When the bumper of a small round robot is pushed, this lever in the right front of the chassis must swing inward, break a light beam and come back. Radii are from the robot's middle, bearings from straight ahead to the right, heights from the floor: it turns on a 4.5 mm pin at radius 159 mm and 37°, with 9.4 mm free from 25.8 mm up, in a slot that runs from 8° to 47° and from 23 to 38 mm high, with its back wall at radius 151 mm and the chassis skin at 165 mm. A coil spring of 5 mm outside and 4.2 mm inside diameter pushes outward with 1 N at 31°, 31 mm high, 14 mm long when fitted from its seat at radius 142.5 mm; the beam crosses a 5 mm gap at 25°, radius 143.5 mm, 31 mm high, behind a window 9 mm wide and 5 mm high in the back wall, and ten levers a year must survive a hard shove at the tip.

A curved arm with a hub, a flag and stops in one piece suits sintered PA12, built with the bore upright so that it comes out round.

The arm is a band 6 x 6 mm between radii 156.5 and 162.5 mm, inside the skin. The hub is 9 mm high in the 9.4 mm space, and its 4.9 mm bore runs freely on the pin as printed.

The slot's back wall serves as both stops. A tail finger beyond the pivot rests on it under the spring's push; a tip finger meets it after 4.5 mm, or 4.8 degrees. Between tip and pivot a third finger is then still 0.4 mm clear, so it props the arm only when a hard shove bends it.

The flag is 1.6 mm thick in the 5 mm gap. It ends 1.4 mm short of the beam and travels about 2.8 mm, so the beam breaks at half stroke. A 3.6 mm peg keeps the spring in place.

The part in CadQuery (millimetres):

```python
"""Right lever."""

import math
import cadquery as cq

PLAY = 0.2  # room at each printed face
SLOT_R = 151
LEVER_R, LEVER_AT, LEVER_Z, LEVER_BAND, LEVER_HUB = 159, 37, 31, (156.5, 162.5), (26, 35)
LEVER_TIP, LEVER_TAIL, FINGER = (157.5, 17.5), (SLOT_R + 2, 43), 4
LEVER_PIN_D = 4.5
FLAG_AT = 25
BARRIER_R = 128.5
BARRIER_REACH = 17.5
BEAM_DEPTH = 2.5
FLAG_R = BARRIER_R + BARRIER_REACH - BEAM_DEPTH + 1.4  # half the flag's travel short of the beam
RETURN_AT, LEVER_PROP = 31, (155.5, 28)
RETURN_SPRING_OUTER = 5


def sin(angle):
    return math.sin(math.radians(angle))


def cos(angle):
    return math.cos(math.radians(angle))


def polar(r, bearing):
    return r * sin(bearing), -r * cos(bearing)


def facing(r, bearing, z=0):
    """A workplane on a circle about the robot's middle, with -y pointing outward."""
    return cq.Workplane(
        cq.Plane(origin=(*polar(r, bearing), z), xDir=(cos(bearing), sin(bearing), 0), normal=(0, 0, 1))
    )


def block(place, x, y, z):
    """A box on a workplane, with widths x and z about 0 and a span in y."""
    return place.center(0, sum(y) / 2).box(x, y[1] - y[0], z)


def sector(radii, bearings, z):
    """A curved wall about the robot's middle."""
    return (
        cq.Workplane("XZ")
        .polyline([(radii[0], z[0]), (radii[1], z[0]), (radii[1], z[1]), (radii[0], z[1])])
        .close()
        .revolve(bearings[1] - bearings[0], (0, 0, 0), (0, 1, 0))
        .rotate((0, 0, 0), (0, 0, 1), bearings[0] - 90)
    )


def make_left_lever():
    hub = facing(LEVER_R, LEVER_AT, LEVER_HUB[0])
    hub_height = LEVER_HUB[1] - LEVER_HUB[0]
    lever = sector(LEVER_BAND, (LEVER_TIP[1] - 1.5, LEVER_TAIL[1] + 1.5), (LEVER_Z - 3, LEVER_Z + 3))
    lever = lever.union(hub.circle(9 / 2).extrude(hub_height))
    # rib beside the hub
    lever = lever.union(block(facing(LEVER_BAND[1], LEVER_AT - 2.5, LEVER_Z), 1.5, (-1.2, 1), 6))
    # Two stop fingers and a prop against a hard push, spring peg and flag
    for r, bearing in (LEVER_TIP, LEVER_TAIL, LEVER_PROP):
        lever = lever.union(facing(r, bearing, LEVER_Z - 3).circle(FINGER / 2).extrude(6))
        lever = lever.union(block(facing(r, bearing, LEVER_Z), FINGER, (r - LEVER_BAND[1] + 1, 0), 6))
    lever = lever.union(
        facing(LEVER_BAND[0], RETURN_AT, LEVER_Z)
        .transformed(rotate=(90, 0, 0), offset=(0, 3, 0))
        .circle((RETURN_SPRING_OUTER - 1.4) / 2)
        .extrude(4)
    )
    lever = lever.union(
        block(facing(LEVER_BAND[0], FLAG_AT, LEVER_Z), 4, (-1, LEVER_BAND[0] - FLAG_R), 1.6)
    )
    return lever.cut(hub.circle(LEVER_PIN_D / 2 + PLAY).extrude(hub_height))


part = make_left_lever()

result = part.mirror("YZ")
```
